This flow block joins the gas ports of components screwed onto it. Datum: centre of the underside, X lengthwise, Z up.
- Top at Z 15. Ports at X/Y: A -17.75/7, B 17.75/7, C 17.75/-7, all connected inside.
- Each port: 4.6 mm opening, 7.8 mm recess 1.4 deep, R0.4 sealing bead on a 5.4 mm circle, crest 0.8 down. Soft stainless gaskets, renewed at each service, press on it with up to 800 MPa.
- Component screws: M4, 10.9 mm either side of each port along X, reaching 4 mm in, 4.4 kN each.
- Back-plate screws: M4 socket heads at X ±24.55, Y 0, sunk below the top.
- A plug, 5.18 x 1.5 mm with a 118° nose down to 4.6, closes the right end flush at X 31.75, on axis Y 7, Z 4.
- Vacuum to 10 bar, dry chlorine and hydrogen bromide.
- 1,500 a year.

The gaskets press harder than the gas, so the bar decides first: 316L, cold drawn to at least 450 MPa yield, so the beads outlast soft gaskets. Wrought bar is also free of casting pores. The block is milled to 63.5 x 24 x 15 mm.

B and C are 14 mm apart, close enough for two 3.2 mm legs drilled through the port mouths at 35°. They meet 11.2 mm down, leave 2.3 mm of floor and need no extra closure. A is too far for that, since legs that lean so far would cut the beads. A 4.6 mm bore from the plugged end reaches it instead, turning up through a ball-shaped elbow.

That bore passes 2.6 mm below the screw holes, which are 6.1 mm deep to give 4 mm of full thread plus room for the tap. The plug's seat is 5.2 mm, a close fit for welding without filler. Counterbores 7 mm deep sink the mounting heads, and 4.5 mm holes let the block shift before tightening.

CAD program (build123d, mm):

```python
"""Body."""

from math import cos, radians, tan
from build123d import *

LENGTH, WIDTH, HEIGHT = 63.5, 24, 15
EDGE = 0.2  # chamfer on the outer edges
RIM = 0.1  # chamfer on the mouths of recesses and counterbores
STICK_PITCH, PORT_PITCH = 35.5, 14
BORE_D = 4.6
SEAL_D, SEAL_DEPTH, GROOVE_R = 7.8, 1.4, 0.3
BEAD_R, BEAD_DEPTH, BEAD_FLANK = 0.4, 0.8, 45
BEAD_LAP = 0.02  # lapped off the crest, which leaves a sealing land 0.25 wide
MOUTH_DEPTH = 1.5
SCREW_PITCH = 21.8
THREAD_D, THREAD_PITCH, THREAD_DEPTH = 4, 0.7, 4
CORE_D = 3.3
TAP_LEAD = 1.5 * THREAD_PITCH
TAP_DEPTH = THREAD_DEPTH + TAP_LEAD  # the tap's lead runs on below the full thread
CORE_DEPTH = TAP_DEPTH + TAP_LEAD
MOUNT_PITCH, MOUNT_D, MOUNT_CHAMFER = 49.1, 4.5, 0.3
HEAD_D = 7.8
HEAD_DEPTH = 7
VEE_D, VEE_ANGLE, VEE_DEPTH = 3.2, 35, 11.2
VEE_OVERRUN = 0.7
BYPASS_DEPTH = 11
POINT_ANGLE = 118  # of the drills for the legs and the plug's seat
SEAT_D, PLUG_T = 5.2, 1.5
PORT_A = Vector(-STICK_PITCH / 2, PORT_PITCH / 2, HEIGHT)
PORT_B = Vector(STICK_PITCH / 2, PORT_PITCH / 2, HEIGHT)
PORT_C = Vector(STICK_PITCH / 2, -PORT_PITCH / 2, HEIGHT)
PORTS = [PORT_A, PORT_B, PORT_C]
SCREWS = [port + (side * SCREW_PITCH / 2, 0, 0) for port in PORTS for side in (-1, 1)]
MOUNTS = [Vector(side * MOUNT_PITCH / 2, 0, HEIGHT) for side in (-1, 1)]
ELBOW = PORT_A - (0, 0, BYPASS_DEPTH)
ENTRY = Vector(LENGTH / 2, ELBOW.Y, ELBOW.Z)
APEX = Vector(PORT_B.X, 0, HEIGHT - VEE_DEPTH)
BYPASS_LENGTH = ENTRY.X - ELBOW.X
LEG_LENGTH = VEE_DEPTH / cos(radians(VEE_ANGLE))
BEAD_CENTRE = (BORE_D / 2 + BEAD_R, BEAD_LAP - BEAD_DEPTH - BEAD_R)
POINT_SLOPE = 1 / tan(radians(POINT_ANGLE / 2))
SEAT_DEPTH = PLUG_T - POINT_SLOPE * (SEAT_D - BORE_D) / 2
ON_BASE = (Align.CENTER, Align.CENTER, Align.MIN)


def seal_recess():
    """The room of one W-seal port below z = 0: mouth, bead, relief groove and centring wall."""
    bore, wall = BORE_D / 2, SEAL_D / 2
    with BuildPart() as recess:
        with BuildSketch(Plane.XZ):
            with BuildLine():
                bead = CenterArc(BEAD_CENTRE, BEAD_R, 180, -90 - BEAD_FLANK)
                groove = CenterArc((wall - GROOVE_R, GROOVE_R - SEAL_DEPTH), GROOVE_R, 0, -90 - BEAD_FLANK)
                Line(bead @ 1, groove @ 1)
                Polyline(groove @ 0, (wall, -RIM), (wall + RIM, 0), (0, 0),
                         (0, -MOUTH_DEPTH), (bore, -MOUTH_DEPTH), bead @ 0)
            make_face()
            Rectangle(wall, BEAD_DEPTH, align=(Align.MIN, Align.MAX))  # the bead's land
        revolve(axis=Axis.Z)
    return recess.part


def vee_leg():
    """The room of one leg along z, with the apex of the vee at z = 0."""
    radius = VEE_D / 2
    with BuildPart() as leg:
        with BuildSketch(Plane.XZ):
            Polygon((0, LEG_LENGTH), (0, -VEE_OVERRUN - POINT_SLOPE * radius), (radius, -VEE_OVERRUN),
                    (radius, LEG_LENGTH), align=None)
        revolve(axis=Axis.Z)
    return leg.part


recess, leg = seal_recess(), vee_leg()
with BuildPart() as body:
    Box(LENGTH, WIDTH, HEIGHT, align=ON_BASE)
    chamfer(body.edges(), EDGE)

    # Seal ports
    with Locations(*PORTS):
        add(recess, mode=Mode.SUBTRACT)

    # Bypass: long bore with the plug's seat, two upright bores, and a round elbow under A
    with Locations(Plane(ENTRY, x_dir=(0, 1, 0), z_dir=(1, 0, 0))):
        CounterBoreHole(BORE_D / 2, SEAT_D / 2, SEAT_DEPTH, BYPASS_LENGTH)
        with Locations((0, 0, -SEAT_DEPTH)):
            CounterSinkHole(BORE_D / 2, SEAT_D / 2, PLUG_T, POINT_ANGLE)
    with Locations(PORT_A, PORT_B):
        Hole(BORE_D / 2, BYPASS_DEPTH)
    with Locations(ELBOW):
        Sphere(BORE_D / 2, mode=Mode.SUBTRACT)

    # Main path: two slanted legs
    with Locations(*(Location(APEX, (side * VEE_ANGLE, 0, 0)) for side in (-1, 1))):
        add(leg, mode=Mode.SUBTRACT)

    # Blind M4 threads over flat-bottomed core holes
    with Locations(*SCREWS):
        CounterBoreHole(CORE_D / 2, THREAD_D / 2, TAP_DEPTH, CORE_DEPTH)

    # Mounting holes, chamfered at the mouth and under the screw's head
    with Locations(*MOUNTS):
        CounterSinkHole(HEAD_D / 2, HEAD_D / 2 + RIM, HEAD_DEPTH, 90)
        with Locations((0, 0, -HEAD_DEPTH)):
            CounterSinkHole(MOUNT_D / 2, MOUNT_D / 2 + MOUNT_CHAMFER, HEIGHT, 90)

result = body.part
```
